Background: the chain of a pipe wrench is hinged on these pins, and any one of them may also be dropped into a pair of hooks to close the loop.

Measured from the chain's middle plane, alike on both sides:
- Two inner plates, 2 mm thick each, lie together across the middle. They turn on the pin in 6.4 mm holes and need about 0.3 mm of side play in all.
- One outer plate each side, 1.5 mm thick, is pressed on over the pin's end. Its hole is 5.5 mm, +0.065/0. It needs a positive stop and has no other fastening.
- The hooks reach from 4 to 9 mm out, with round seats of 5.4 mm. The pin must drop in by hand.
- Overall length: 20 mm at most.

The hooks may take 6.6 kN in total while the inner plates pull the other way. No permanent bend is allowed. Expect oil and damp. The yearly need is 560,000.

Bending decides this pin. The hooks bear about 6.35 mm from the middle and the inner plates pull at 1 mm. A plain 4.8 mm pin would see 3,300 × 5.35 / 10.9, about 1,620 MPa, and yield.

I step it instead. A 6.2 mm collar, 4.3 mm long, carries the inner plates and stops the outer ones, which sets the side play. Steps of 5.6 mm hold the outer plates by interference. The ends are 4.8 mm, loose in the seats and small enough for the outer plates to slip over; a short cone leads each plate onto its last 1.35 mm of pressing. The worst stress is now at the collar's shoulder: 3,300 × 4.2 / 17.2, about 800 MPa.

An 18 mm length gives each hook 4.7 mm of full diameter. The pin is headed from 42CrMo4 wire, hardened through and tempered. Its steps and shoulders are then ground, because the press fit depends on them.

CAD program (CadQuery, mm):

```python
"""Pin."""

import cadquery as cq

INNER_T = 2
PIN_D, PIN_L, PIN_LEAD = 4.8, 18, 0.3
STEP_D, STEP_L, STEP_LEAD, COLLAR_D = 5.6, 7, 0.5, 6.2  # against bending, the pin is thicker inside the plates
COLLAR_L = 2 * INNER_T + 0.3  # the outer plates are pressed home on the collar, which leaves the inner ones their side play


def pin_profile(stock=0):
    """Radius and height from end to end, with stock on the steps and the collar's shoulders."""
    half = [(0, PIN_L / 2), (PIN_D / 2 - PIN_LEAD, PIN_L / 2), (PIN_D / 2, PIN_L / 2 - PIN_LEAD), (PIN_D / 2, STEP_L / 2 + STEP_LEAD),
            (STEP_D / 2 + stock, STEP_L / 2 - stock), (STEP_D / 2 + stock, COLLAR_L / 2 + stock), (COLLAR_D / 2, COLLAR_L / 2 + stock)]
    return [(r, -z) for r, z in half] + half[::-1]


result = cq.Workplane("XZ").polyline(pin_profile()).close().revolve(360, (0, 0, 0), (0, 1, 0))
```
